This door closes the control box on a rail cart and carries its switches. Sizes are from the middle of the box's front, which is 520 × 300 mm.

The opening runs from 238 mm left to 200 right, and 135 up and down. A soft foam gasket 6 mm wide goes on the door's back, all round the opening, squeezed from 8 to 6 mm. One quarter-turn lock, 215 left, pulls it shut; its barrel has flats 19.8 apart. Two hinges have M4 screws 189 right, at heights of ±78 and ±102.

Five 22 mm devices with 2.9 mm anti-turn noses sit at (0, 70), (80, 70), (−80, −20), (0, −20) and (80, −20). One is an emergency stop that gets hit hard. The bay is dusty. Sixty a year.

With a single lock in the middle of one edge, the door itself has to press the gasket at its far corners. Thin sheet would need folded edges for that. A flat 4 mm plate of S235 is stiff enough without a bend, and it also backs the emergency stop firmly. It is laser-cut in one go and painted.

It measures 473 × 296 mm, from 258 mm left to 215 right, with 15 mm corners. That overlaps the opening by 13 to 20 mm, enough for the 6 mm gasket with a margin, and stays within the box's front.

The holes stop things from turning. The lock's hole is a 22.5 mm circle cut off by flats 20.1 mm apart. Each device has a 22.5 mm hole with a 3.2 mm notch at the top for its nose. Four 4.5 mm holes take the hinge screws.

CAD program (build123d, mm):

```python
"""Door. Stiff enough to squeeze the gasket all round from one cam; z = 0 is its outer face. Flats and notches keep lock and devices from turning."""

from build123d import *

BOX_H = 300
DOOR_U = (-258, 215)
DOOR_H = BOX_H - 4
DOOR_T = 4
DOOR_R = 15
HINGE_U = 221
HINGE_V = (-90, 90)
HINGE_SCREW_U = (-32, 22)
HINGE_SCREW_V = (-12, 12)
LOCK_AT = (-215, 0)
LOCK_FLATS = 20.1
DEVICE_HOLE = 22.5
DEVICE_NOTCH = (3.2, 24.1)
METER_AT, LAMP_AT, KEY_AT, STOP_AT, RESET_AT = (0, 70), (-80, -20), (0, -20), (80, -20), (80, 70)
CLEAR = {4: 4.5, 5: 5.5, 6: 6.6, 8: 9, 10: 11, 12: 13.5, 16: 17.5, 20: 22}
LEAF_HOLES, FRONT_THREADS = ([(HINGE_U + u, v + dv, d) for v in HINGE_V for dv in HINGE_SCREW_V] for u, d in zip(HINGE_SCREW_U, (CLEAR[4], 4)))
DOOR_W, DOOR_MID = DOOR_U[1] - DOOR_U[0], sum(DOOR_U) / 2
DEVICES_AT, NOTCH_R = [METER_AT, LAMP_AT, KEY_AT, STOP_AT, RESET_AT], DEVICE_NOTCH[1] - DEVICE_HOLE / 2

with BuildSketch() as lock_hole:
    Circle(DEVICE_HOLE / 2)
    Rectangle(LOCK_FLATS, LOCK_FLATS, mode=Mode.INTERSECT)
with BuildPart() as part:
    with BuildSketch():
        with Locations((DOOR_MID, 0)):
            RectangleRounded(DOOR_W, DOOR_H, DOOR_R)
        with Locations(LOCK_AT):
            add(lock_hole.sketch, mode=Mode.SUBTRACT)
        with Locations(*DEVICES_AT):
            Circle(DEVICE_HOLE / 2, mode=Mode.SUBTRACT)
            Rectangle(DEVICE_NOTCH[0], NOTCH_R, align=(Align.CENTER, Align.MIN), mode=Mode.SUBTRACT)
    extrude(amount=-DOOR_T)
    for u, v, d in LEAF_HOLES:
        with Locations((u, v)):
            Hole(d / 2)

result = part.part
```
